A servo case, 28.5 × 46.5 mm, needs its rear closed from the back face (z 0, origin in its middle) to the edge of a frame with 1.4 mm walls at z 6, where 2.6 × 8 screws hold at x ±11, y ±20; 100,000 a year, for dry rooms. Inside, a 17 mm motor at (0, −13) reaches back to z 1.2, and a board with its underside at z 14 has headers at x ±10.5, y −1.85, whose plugs pull off rearward; three-wire leads, 4.8 mm wide, must run from there to either side or to the axis at (0, 12), under a 1.2 mm snap-on cover flush with the back. On that axis a 20.5 mm disc turns with its inner face at z 1.5, round a fixed 10.4 mm sleeve that ends at z 2.6, has a flat 4.5 mm off its axis, bears up to 14 N sideways and is held by a 1.7 mm screw at (0, 13.45). Opposite its slit, the sleeve's inner end bears a gate scar at (−3.1, 14.2). A light guide, 1.8 mm thick and 1.5 mm from z 3 to the back face, is pressed in at (−11.8, 14.7).

The motor nearly touches the back face, so the floor behind it thins to 0.9 mm and the lead channel has to pass round it. The piece is moulded in PA6-GF30, parted at its seam, with every feature along the draw.

A notch 11.2 mm wide crosses the back. Ledges at z 1.2 carry the cover, and the channel below them is open to z 4.8 for the leads, with a branch to the axis. Wells at both sides let the plugs through, and two catches hold the cover's hooks.

The disc turns in a recess 21.3 mm across and 1.8 mm deep, 0.3 mm clear of its floor. A flatted socket, 0.8 mm deep, keeps the sleeve from turning and takes its side load. Four legs end 0.15 mm short of the board, so that pulling a plug presses the board on them and bends it little. Lips 1 mm high locate the shell in the frame.

The part in CadQuery (millimetres):

```python
"""Back shell. The idler is the disc that turns in its recess, and the idler's cap is the fixed sleeve."""

import cadquery as cq
from math import cos, radians, sin, tan

WIDTH = 28.5
LENGTH = 46.5
BACK_SEAM = 6
CORNER_CHAMFER, RIM_CHAMFER = 2, 0.35
DRAFT, CORE_DRAFT = 1, 0.5
WALL, THIN_WALL = 1.4, 1.2
LIP_WIDTH = 0.9
LIP_HEIGHT = 1
LIP_PLAY = 0.1
LEAD_IN, FLOOR_R = 0.3, 0.35
OUTPUT_AT = (0, 12)
CORNER_PITCH = (22, 40)
CORNERS = [(sx * CORNER_PITCH[0] / 2, sy * CORNER_PITCH[1] / 2) for sy in (1, -1) for sx in (1, -1)]
POCKET_R = 3.25
BACK_POCKET = 3
SPOT_D, SPOT_DEPTH = 5.4, 0.2
CORNER_BOSS_R = 2.7
CASE_SCREW_CLEARANCE = 2.9
IDLER_SCREW_D, IDLER_SCREW_LENGTH, IDLER_SCREW_PILOT = 1.7, 6, 1.45
TIP_ROOM = 0.8
RECESS_D, RECESS_DEPTH = 21.3, 1.8
IDLER_BORE = 10.6
RECESS_MOUTH = 6.5
CAP_END = 2.6
CAP_SLIT_ANGLE = -35
SPIGOT_FLAT = 4.5
IDLER_SCREW_OFF, IDLER_SEAT = 1.45, 1  # off centre, on a floor across half of the cap
IDLER_SCREW_AT = (OUTPUT_AT[0], OUTPUT_AT[1] + IDLER_SCREW_OFF)
CAP_GATE_R, GATE_POCKET_D, GATE_POCKET_DEPTH = 3.8, 2.2, 0.7  # the cap's gate lies on its inner end, opposite the slit, over a pocket of the back shell
IDLER_PLAY = 0.22
SLIP = 0.06


def toward(point, radius, angle):
    return point[0] + radius * cos(radians(angle)), point[1] + radius * sin(radians(angle))


MOTOR_AT = (0, -13)
MOTOR_D = 17
MOTOR_FLOOR = 0.9
BOARD_Z = 14
GUIDE_AT = (-11.8, 14.7)
GUIDE_D = 1.8
GUIDE_TIP_D = 1.5
NOTCH_Y, NOTCH_WIDTH = -1.85, 11.2
COVER_WIDTH, COVER_PLAY = 23.6, 0.1  # short of the side faces, where the notch stays open
WELL_X, CATCH_Z, CATCH_LEAD, LEDGE = 6.5, 7.3, 0.5, 0.6
LEDGE_END = COVER_WIDTH / 2 - THIN_WALL - 2 * COVER_PLAY  # the cover rests on the ledges out to its end frames
TONGUE_R = MOTOR_D / 2 + 0.2 + THIN_WALL
CABLE_WAY, CABLE_WAY_END = 5.2, 0.4  # for one lead of three wires of 1.6, to the idler's middle
HOOK_WIDTH = 3.5
LEG_X, LEG_WIDTH, LEG_GAP = 10.8, 3.4, 0.15
LEG_Y = [NOTCH_Y + side * (NOTCH_WIDTH + THIN_WALL) / 2 for side in (-1, 1)]
ROOM_WIDTH, ROOM_LENGTH = WIDTH - 2 * WALL, LENGTH - 2 * WALL
LIP_X = ROOM_WIDTH / 2 - LIP_PLAY - LIP_WIDTH / 2
LIP_END = CORNER_PITCH[1] / 2 - CORNER_BOSS_R - LIP_PLAY
COVER_ROOM_WIDTH = 2 * LIP_X - LIP_WIDTH
GATE_POCKET_AT = toward(OUTPUT_AT, CAP_GATE_R, CAP_SLIT_ANGLE + 180)


def block(z, height, width, length, *centres, angle=0.0, corner_r=0.0):
    """Rectangles at level z, extruded along z, with walls that lean in by this angle (out, if it is negative)."""
    if angle < 0:  # drawn from the wide end
        grow = abs(height) * tan(radians(-angle))
        end_r = corner_r + grow if corner_r else 0.0
        return block(z + height, -height, width + 2 * grow, length + 2 * grow, *centres, angle=-angle, corner_r=end_r)
    outline = cq.Sketch().push(centres or [(0, 0)]).rect(width, length).reset()
    if corner_r:
        outline = outline.vertices().fillet(corner_r).reset()
    return cq.Workplane("XY", origin=(0, 0, z)).placeSketch(outline).extrude(height, taper=angle)


def turned(*points):
    """A profile of (radius, z) points, revolved about z."""
    return cq.Workplane("XZ").polyline(points).close().revolve(360, (0, 0, 0), (0, 1, 0))


def round_block(z, height, d, centre, angle=0.0):
    """A disc at level z, extruded along z, with a wall that leans in by this angle (out, if it is negative)."""
    end_r = d / 2 - abs(height) * tan(radians(angle))
    return turned((0, 0), (d / 2, 0), (end_r, height), (0, height)).translate((*centre, z))


def seat_cutter(d, depth, lead=LEAD_IN, angle=0.0):
    """A flat-bottomed hole with a lead-in, from z = 0 along z by depth, which may be negative."""
    step, lean = lead if depth > 0 else -lead, (abs(depth) - lead) / 2 * tan(radians(angle))
    return turned((0, 0), (d / 2 + lean + lead, 0), (d / 2 + lean, step), (d / 2 - lean, depth), (0, depth))


def case_plate(height):
    """The case's outline, from the seam down by height, with a broken rim."""
    outline = cq.Sketch().rect(WIDTH, LENGTH).vertices().chamfer(CORNER_CHAMFER).reset()
    return (
        cq.Workplane("XY", origin=(0, 0, BACK_SEAM))
        .placeSketch(outline)
        .extrude(-height, taper=DRAFT)
        .faces("<Z")
        .edges()
        .chamfer(RIM_CHAMFER)
    )


def corner_blocks(z, height, radius, angle=0.0):
    """Blocks that reach from outside the case to this radius round the corner screws."""
    centres = [(x + radius * x / abs(x), y + radius * y / abs(y)) for x, y in CORNERS]
    return block(z, height, 4 * radius, 4 * radius, *centres, angle=angle, corner_r=radius)


def cover_blank():
    """The shell as one solid: broken rim, corner pockets with screw seats, and the recess for the idler."""
    pockets = (
        corner_blocks(0, BACK_SEAM, POCKET_R)
        .union(block(0, BACK_SEAM, 2 * POCKET_R, 2 * POCKET_R, *CORNERS[:2]))
        .cut(round_block(0, BACK_SEAM, RECESS_D, OUTPUT_AT))
    )
    seats = cq.Workplane("XY", origin=(0, 0, BACK_POCKET)).pushPoints(CORNERS)
    return (
        case_plate(BACK_SEAM)
        .cut(pockets)
        .union(case_plate(BACK_SEAM - BACK_POCKET))
        .cut(round_block(0, RECESS_DEPTH, RECESS_D, OUTPUT_AT))
        .cut(seats.circle(SPOT_D / 2).extrude(SPOT_DEPTH))
        .cut(
            cq.Workplane("XY", origin=(0, 0, BACK_POCKET))
            .pushPoints(CORNERS)
            .circle(CASE_SCREW_CLEARANCE / 2)
            .extrude(BACK_SEAM)
        )
    )


def notch(z, height, grow=0.0, angle=0.0):
    """The cable notch across the back, round the tongue over the motor."""
    tongue = round_block(z, height, 2 * (TONGUE_R - grow), MOTOR_AT, -angle)
    return block(z, height, WIDTH + 2, NOTCH_WIDTH + 2 * grow, (0, NOTCH_Y), angle=angle).cut(tongue)


def cable_way(z, height, grow=0.0, angle=0.0):
    """The way for a three-wire lead from the notch to the idler's middle."""
    length = RECESS_D / 2 - CABLE_WAY_END + grow
    end = OUTPUT_AT[1] - CABLE_WAY_END + grow
    return block(z, height, CABLE_WAY + 2 * grow, length, (0, end - length / 2), angle=angle)


notch_floor = BACK_SEAM - THIN_WALL

# Room behind motor and board
room = (
    block(BACK_SEAM, -notch_floor, COVER_ROOM_WIDTH, ROOM_LENGTH, angle=DRAFT)
    .cut(corner_blocks(BACK_SEAM, -notch_floor, POCKET_R + THIN_WALL, -DRAFT))
    .faces("<Z")
    .edges()
    .fillet(FLOOR_R)
)
walls = (
    notch(BACK_SEAM, -BACK_SEAM, THIN_WALL, -DRAFT)
    .union(cable_way(BACK_SEAM, -BACK_SEAM, THIN_WALL, -DRAFT))
    .union(block(BACK_SEAM, -BACK_SEAM, GUIDE_D + 2, GUIDE_D + 2, GUIDE_AT, angle=-DRAFT))
)
room = (
    room.cut(round_block(0, RECESS_DEPTH + THIN_WALL, RECESS_D + 2 * THIN_WALL, OUTPUT_AT))
    .cut(round_block(0, CAP_END + THIN_WALL, IDLER_BORE + 2 * THIN_WALL, OUTPUT_AT))
    .cut(walls)
)
shell = (
    cover_blank()
    .cut(room)
    .cut(round_block(MOTOR_FLOOR, BACK_SEAM - MOTOR_FLOOR, MOTOR_D + 0.4, MOTOR_AT, -DRAFT))
    .cut(block(0, RECESS_DEPTH, RECESS_MOUTH, 2 * WALL, (0, LENGTH / 2)))  # the recess runs out through the end wall
)

# The idler cap's flatted socket, its screw boss and the pocket for its gate's scar
pilot_end = IDLER_SEAT + IDLER_SCREW_LENGTH + TIP_ROOM
socket_depth = CAP_END - RECESS_DEPTH
flat_at = (OUTPUT_AT[0], OUTPUT_AT[1] + SPIGOT_FLAT + SLIP + IDLER_BORE / 2)
socket = round_block(RECESS_DEPTH, socket_depth, IDLER_BORE - IDLER_PLAY + 2 * SLIP, OUTPUT_AT).cut(
    block(RECESS_DEPTH, socket_depth, IDLER_BORE, IDLER_BORE, flat_at)
)
shell = (
    shell.cut(socket)
    .union(round_block(CAP_END, pilot_end + 1 - CAP_END, 2 * IDLER_SCREW_D + 0.6, IDLER_SCREW_AT, DRAFT))
    .cut(seat_cutter(IDLER_SCREW_PILOT, pilot_end - CAP_END, 0.2, CORE_DRAFT).translate((*IDLER_SCREW_AT, CAP_END)))
    .union(round_block(CAP_END, GATE_POCKET_DEPTH + THIN_WALL, GATE_POCKET_D + 2, GATE_POCKET_AT))
    .cut(round_block(CAP_END, GATE_POCKET_DEPTH, GATE_POCKET_D, GATE_POCKET_AT))
)

# Cable notch; under its cover two ledges, a floor and the two wells of the plugs
channel = notch(THIN_WALL, notch_floor - THIN_WALL, -LEDGE, DRAFT).union(
    cable_way(THIN_WALL, notch_floor - THIN_WALL, angle=DRAFT)
)
well_ends = notch(THIN_WALL, notch_floor, angle=CORE_DRAFT).cut(
    block(THIN_WALL, notch_floor, 2 * LEDGE_END, LENGTH, angle=-CORE_DRAFT)
)
wells = (
    notch(THIN_WALL, notch_floor, -LEDGE, CORE_DRAFT)
    .cut(block(THIN_WALL, notch_floor, 2 * WELL_X, LENGTH, angle=-CORE_DRAFT))
    .union(well_ends)
)
shell = shell.cut(notch(0, THIN_WALL)).cut(channel).cut(wells)

# Catches for the cover's hooks with their lead-ins, lips, and legs that back the board when a plug is pulled
catches_at = [(side * (WELL_X - THIN_WALL / 2), NOTCH_Y) for side in (1, -1)]
catch_leads = (
    cq.Workplane("XZ", origin=(0, NOTCH_Y, 0))
    .pushPoints([(WELL_X, notch_floor), (-WELL_X, notch_floor)])
    .polygon(4, 2 * CATCH_LEAD)
    .extrude(HOOK_WIDTH / 2 + CATCH_LEAD, both=True)
)
shell = shell.union(block(BACK_SEAM, CATCH_Z - BACK_SEAM, THIN_WALL, HOOK_WIDTH + 1, *catches_at)).cut(catch_leads)
runs = [(1, -LIP_END, LEG_Y[0]), (-1, -LIP_END, LEG_Y[0]), (1, LEG_Y[1], LIP_END), (-1, LEG_Y[1], GUIDE_AT[1] - GUIDE_D)]
for side, start, end in runs:
    shell = shell.union(block(BACK_SEAM, LIP_HEIGHT, LIP_WIDTH, end - start, (side * LIP_X, (start + end) / 2)))
legs_at = [(side * LEG_X, y) for side in (1, -1) for y in LEG_Y]
shell = shell.union(block(BACK_SEAM, BOARD_Z - LEG_GAP - BACK_SEAM, LEG_WIDTH, THIN_WALL, *legs_at, angle=CORE_DRAFT))

# The light guide's seat
shell = shell.cut(round_block(0, BACK_SEAM, GUIDE_TIP_D + 2 * SLIP, GUIDE_AT)).cut(
    seat_cutter(GUIDE_D, BACK_POCKET - BACK_SEAM, 0.15).translate((*GUIDE_AT, BACK_SEAM))
)

result = shell
```
